- One of two ends of a long hollow shaft, the middle of three nested ones that drive a robot's wrist. 600 a year.
- Datum: the outer face of the gear it carries; distances run inward.
- Gear: bore 40, 12.5 long with its shim, two 4 × 4 × 12 keys, clamped by an M40 × 1 nut 4.5 thick.
- Next inward: a 6808 bearing, 40 × 52 × 7, whose housing narrows to 48.5 behind it.
- Shaft tube: 45 outside, 41 inside, welded on.
- Inside: a 6903 bearing, 17 × 30 × 7, for the inner shaft, which is 26 thick. At the front end it lies 0.5 to 7.5 in, held by a 1.2 mm snap ring. At the rear it lies 2 further out, with a spring behind it.
- Torque 50 N m peak, 120 rpm, in grease.

The piece must weld to a tube and still run true in two bearings. S355 welds without preheating, and I turn it with stock on the seats and grind them once the shaft is welded and straightened.

From the tip it has an M40 × 1 thread, one 40 mm seat for gear and bearing, a 44 mm abutment, a 45 mm collar and a plug 40.95 by 30 mm that centres the tube. The nut clamps gear, shim and inner ring against the abutment in one stack.

The inner seat is 12.5 mm deep, so one shape serves both ends: bearing on the shoulder and snap ring in front, or 2 mm of spring behind the bearing. Past it the bore is 27.5 mm, and the 26 mm shaft slides through.

Two keys share the torque: 50 / (2 × 0.02) = 1,250 N each, about 70 MPa on their sides. The keyseats leave 2.5 mm of wall over the inner bearing and 2.1 mm over the snap ring's groove.

The model, in CadQuery:

```python
"""Middle journal."""

import cadquery as cq

LEAD = 0.5                                 # lead-in chamfer
SLIP = 0.05
K5, H7 = 0.005, 0.015                      # over size: a seat that takes an inner ring, and a bore that slides on a ring or a seat
KEY, KEY_DEPTH, KEYSEAT_LONG = 4, 2.5, 22   # DIN 6885 B, two to a gear, in seats that run out at the tip


def length(steps):
    return sum(step[1] for step in steps)


def flank(steps, top, way):
    """The corners (radius, z) of one side of a turned piece; way is 1 outside, -1 inside. Proud edges are chamfered."""
    points, z = [], top
    for k, (d, long) in enumerate(steps):
        r = d / 2
        drops = [way * (d - steps[i][0]) / 2 if 0 <= i < len(steps) else 9 for i in (k - 1, k + 1)]
        c0, c1 = (min(LEAD, drop / 4, long / 3) if drop > 0.1 else 0 for drop in drops)
        points += [(r - way * c0, z), (r, z - c0)] if c0 else [(r, z)]
        z -= long
        points += [(r, z + c1), (r - way * c1, z)] if c1 else [(r, z)]
    return points


def groove(z, d, wide, outer):
    """The room of a groove that begins at height z."""
    return cq.Workplane("XY", origin=(0, 0, z)).circle(outer / 2).circle(d / 2).extrude(wide)


HUB, SHIM = 12, 0.5                                                                 # a mitre gear's length, and the shim behind it
GEAR_SEAT = HUB + SHIM
B6808_BORE, B6808_WIDE = 40, 7
B6903_D, B6903_WIDE, B6903_SHOULDER = 30, 7, 27.5                                   # shoulder: the bore behind the outer ring
SNAP_RING_GROOVE, SNAP_RING_THICK = 30.8, 1.2                                       # type SB, for a bore of 30

SHAFT_D, WALL = 45, 2                                                               # J5
ABUTMENT, JOURNAL_COLLAR, JOURNAL_PLUG = (4, 3), 6, 30                              # the abutment is so much larger than the seat, and so long
LIP = 5
RELIEF = (1.5, 2)

# (diameter, length) steps from the top down
d = B6808_BORE
outside = [
    (d, LIP),
    (d + K5, GEAR_SEAT + B6808_WIDE),
    (d + ABUTMENT[0], ABUTMENT[1]),
    (SHAFT_D, JOURNAL_COLLAR),
    (SHAFT_D - 2 * WALL - SLIP, JOURNAL_PLUG),
]
ring_seat = (B6903_D + H7, B6903_WIDE + LIP + SHIM)
inside = [ring_seat, (B6903_SHOULDER, length(outside) - ring_seat[1])]

blank = (
    cq.Workplane("XZ")
    .polyline(flank(outside, LIP, 1) + flank(inside, LIP, -1)[::-1])
    .close()
    .revolve(360, (0, 0), (0, 1))
)

relief = groove(LEAD - RELIEF[1], d - RELIEF[0], RELIEF[1], d + 2)

keyseat = (
    cq.Workplane("YZ", origin=(d / 2 - KEY_DEPTH, 0, (KEYSEAT_LONG - KEY) / 2 - HUB))
    .slot2D(KEYSEAT_LONG, KEY, 90)
    .extrude(KEY_DEPTH + 1)
)

# The groove of a snap ring, in front of the face of an outer ring.
ring_groove = groove(-SHIM, B6903_D - 2, SNAP_RING_THICK, SNAP_RING_GROOVE)

result = (
    blank
    .cut(relief)
    .cut(keyseat)
    .cut(keyseat.rotate((0, 0, 0), (0, 0, 1), 180))
    .cut(ring_groove)
)
```
